- One of two opposite end walls of a tray that stays on a clean hood and holds a HEPA filter under a latched fan case. Datum: centre of the tray's underside, x towards this wall, z up.
- Hood seat: 380 mm square, 340 mm opening, 15 mm sealing tape round the opening.
- Side walls: inner faces at y = ±189, with 4.2 mm holes at x = 182, z = 17 and 41. Their 20 mm floor ledges stop 0.2 mm short of the corner diagonals.
- Two latch keepers outside, at y = ±132, with 4.2 mm holes at z = 19 and 27.5. Each pulls up with at most 845 / 2 = 422 N.
- The case's guide tabs reach x = 188.5 and need 0.5 mm of play. Its underside closes to z = 50 and must not touch the wall.
- The filter and its screen press down at x = 176 with 845 / (4 × 352) = 0.6 N/mm.
- Wiped with 70% isopropanol; no coating that flakes.
- At most 0.25 kg; 4,000 a year.

This wall has to locate the case, carry two latches and seal on the hood. Isopropanol and the ban on flaking coatings lead to bare stainless steel 304, laser cut and folded.

At 1 mm the panel weighs about 27,000 mm² × 1 mm × 7.9 g/cm³ = 0.21 kg. At 1.5 mm it would be 0.32 kg, over the limit. The filter's load acts 13.5 mm from the wall's middle: 6 × 0.6 × 13.5 / 1² = 49 MPa in the ledge, which 304 bears.

The ledge is 20 mm wide, so it reaches the edge of the opening and covers the whole tape. Its ends are mitred at 45° to meet the side ledges.

The wall is 49.5 mm high. That leaves 0.5 mm under the case, so the latches squeeze the gasket and not the wall.

Two 16 mm flanges lap inside the side walls. Their 4.2 mm rivet holes sit in the middle, 8 mm from the edge. The flanges start 2 mm up, where the ledge's bend ends, so the folds do not collide.

CAD program (CadQuery, mm):

```python
"""Tray end. Here x = 0 is the wall's outer face, which is x = 190 from the tray's centre; y and z are as in the brief."""

import cadquery as cq

SIDE = 380
TRAY_H = 49.5
HALF = SIDE / 2
SHEET = 1
BEND = 2 * SHEET
LAP = 16
LEDGE = 20
RIVET_HOLE = 4.2
RIVET_EDGE = 8
TRAY_RIVETS = (17, 41)
LATCH_Y = 132
KEEPER_Z = 43
KEEPER_RIVETS = (-15.5, -24)
BOTH = (1, -1)

KEEPER_HOLES = [(s * LATCH_Y, KEEPER_Z + z) for s in BOTH for z in KEEPER_RIVETS]

outer, flat = HALF - SHEET, HALF - SHEET - BEND

# Wall and ledge, with the ledge mitred at both ends
panel = (
    cq.Workplane("XZ")
    .moveTo(-LEDGE, 0)
    .lineTo(-BEND, 0)
    .tangentArcPoint((0, BEND), relative=False)
    .lineTo(0, TRAY_H)
    .lineTo(-SHEET, TRAY_H)
    .lineTo(-SHEET, BEND)
    .tangentArcPoint((-BEND, SHEET), relative=False)
    .lineTo(-LEDGE, SHEET)
    .close()
    .extrude(flat, both=True)
)
mitre = (
    cq.Workplane("XY")
    .polyline([(-LEDGE, HALF - LEDGE), (0, HALF), (-LEDGE, HALF)])
    .close()
    .extrude(SHEET, both=True)
)
panel = panel.cut(mitre).cut(mitre.mirror("XZ"))

# Laps bent back at both ends of the wall
laps = (
    cq.Workplane("XY", origin=(-LAP, 0, BEND))
    .box(LAP, 2 * outer, TRAY_H - BEND, centered=(False, True, False))
    .edges("|Z and >X")
    .fillet(BEND)
)
inside = (
    cq.Workplane("XY", origin=(-LAP, 0, BEND))
    .box(LAP - SHEET, 2 * (outer - SHEET), TRAY_H - BEND, centered=(False, True, False))
    .edges("|Z and >X")
    .fillet(BEND - SHEET)
)
panel = panel.union(laps.cut(inside))

# Rivet holes
lap_holes = (
    cq.Workplane("XZ")
    .pushPoints([(-RIVET_EDGE, z) for z in TRAY_RIVETS])
    .circle(RIVET_HOLE / 2)
    .extrude(HALF, both=True)
)
keeper_holes = (
    cq.Workplane("YZ")
    .pushPoints(KEEPER_HOLES)
    .circle(RIVET_HOLE / 2)
    .extrude(LEDGE, both=True)
)

result = panel.cut(lap_holes).cut(keeper_holes)
```
